- Passes motion from a linear drive to the push rod that works a robot's elbow. It swings freely on the shoulder shaft.
- Datum along the shaft: the near cheek's inner face, positive inward. Two 35 × 62 × 14 bearings carry the lever, and must fit between 5 and 50.
- The upper arm's hub begins at 32, with a Ø78 recess down to 55.
- A Ø20 pin, pressed in parallel to the shaft and 235 mm from it, carries both drive and rod. The rod's bush begins at 30.2 and the rod's middle is at 41.7; the drive's middle is at −15.
- A cover of Ø92 with six M4 screws on a 76 mm circle closes the outer bearing.
- The drive pulls with 2.2 kN in normal work, and the rod answers it.
- One needed yearly.

Drive and rod pull on the same pin, so their forces square to the lever cancel. What remains is mainly a couple, because they sit 57 mm apart: 2.2 kN × 57 mm = 125 N·m that tries to tilt the lever.

Bearings inside a 25 mm plate would be too close together to resist it. I add a Ø76 boss, 20 mm long, that reaches into the hub's recess with 1 mm of clearance all round. The bearings go in from either end, their centres 31 mm apart, and take about 4 kN each from that couple. A Ø56 bore between the seats leaves shoulders for the outer rings.

The lever is milled from 6061 plate, boss side first. A one-off needs no pattern, and aluminium keeps the swinging part light. The arm is about 55 mm wide and 25 mm thick; if the whole couple bends it flat, the stress beside the pin's hole is 35 MPa. It widens to a Ø104 disc round the bearings, where the cover's M4 threads are 10 mm deep.

CAD program (build123d, mm):

```python
"""Elbow lever. z = 0 is the 25 mm plate's inner face, at 30 from the near cheek; z runs outward, toward that cheek, so the boss lies below 0."""

from math import acos, atan2, cos, degrees, hypot, radians, sin
from build123d import *

CRANK = 235
PITCH = {3: 0.5, 4: 0.7, 5: 0.8, 6: 1, 8: 1.25, 10: 1.5, 12: 1.75, 16: 2}
LEAD_IN = 0.5
RING_FIT = 0.012
LEVER_BEARING = (35, 62, 14)
HUB_D = 104
CRANK_T = 25
CRANK_ROOT = 56
CRANK_END_R = 27
CRANK_BOSS_D = 76
CRANK_BOSS_L = 20
COVER_SCREW_R = 38
PIN_D = 20


def polar(r, angle, z=0.0):
    return Vector(r * cos(radians(angle)), r * sin(radians(angle)), z)


def under(z, x=0.0, y=0.0):
    """A piece's z downward."""
    return Pos(x, y, z) * Rot(180, 0, 0)


def ring(r, count, start=0.0, z=0.0, down=False):
    return [Pos(polar(r, start + 360 * k / count, z)) * Rot(180 * down, 0, 0) for k in range(count)]


def half_section(*points):
    """Half of a round piece's section, from corners (diameter, z) or (diameter, z, chamfer)."""
    spots, out = [Vector(p[0] / 2, 0, p[1]) for p in points], []
    for k, (p, here) in enumerate(zip(points, spots)):
        beside = (spots[k - 1], spots[(k + 1) % len(spots)])
        out += [here + (other - here).normalized() * p[2] for other in beside] if len(p) > 2 and p[2] else [here]
    return Face(Wire.make_polygon(out))


def belt(*circles):
    """The outline drawn tight round circles (x, y, r), given anticlockwise; r = 0 is a corner."""
    normals, edges = [], []
    for a, b in zip(circles, circles[1:] + circles[:1]):
        normals.append(degrees(atan2(b[1] - a[1], b[0] - a[0]) - acos((a[2] - b[2]) / hypot(b[0] - a[0], b[1] - a[1]))))
    on = lambda c, angle: Vector(c[0], c[1]) + polar(c[2], angle)
    for k, c in enumerate(circles):
        start, sweep = normals[k - 1], (normals[k] - normals[k - 1]) % 360
        if c[2]:
            edges.append(Edge.make_three_point_arc(on(c, start), on(c, start + sweep / 2), on(c, start + sweep)))
        edges.append(Edge.make_line(on(c, normals[k]), on(circles[(k + 1) % len(circles)], normals[k])))
    return Face(Wire(edges))


class RoundCut(BasePartObject):
    """A hole down from each location, by its (diameter, depth) steps."""

    def __init__(self, *steps):
        section = half_section((0, 0), *((d, -depth) for d, depth in steps), *([(0, -steps[-1][1])] if steps[-1][0] else []))
        super().__init__(Solid.revolve(section, 360, Axis.Z), mode=Mode.SUBTRACT)


class Bore(RoundCut):
    def __init__(self, d, depth, lead=0.0):
        super().__init__(*([(d + 2 * lead, 0)] if lead else []), (d, lead), (d, depth))


class TappedHole(RoundCut):
    def __init__(self, d, depth):
        core, drilled = d - PITCH[d], depth + 2 * PITCH[d]
        super().__init__((d, 0), (d, depth), (core, depth), (core, drilled), (0, drilled + 0.3 * core))


DOWN = (Align.CENTER, Align.CENTER, Align.MAX)

_, seat, width = LEVER_BEARING
with BuildPart() as part:
    with BuildSketch() as plan:
        add(belt((0, -CRANK_ROOT / 2, 0), (CRANK, 0, CRANK_END_R), (0, CRANK_ROOT / 2, 0)))
        Circle(HUB_D / 2)
        fillet([v for v in plan.vertices() if 0 < v.X < HUB_D / 2], 15)
    extrude(amount=CRANK_T)
    Cylinder(CRANK_BOSS_D / 2, CRANK_BOSS_L, align=DOWN)
    with Locations((0, 0, CRANK_T)):
        Bore(seat - 6, CRANK_T + CRANK_BOSS_L)
    with Locations(Pos(0, 0, CRANK_T), under(-CRANK_BOSS_L)):
        Bore(seat - RING_FIT, width, LEAD_IN)
    with Locations((CRANK, 0, CRANK_T)):
        Bore(PIN_D, CRANK_T, LEAD_IN)
    with Locations(ring(COVER_SCREW_R, 6, 0, CRANK_T)):
        TappedHole(4, 10)

result = part.part
```
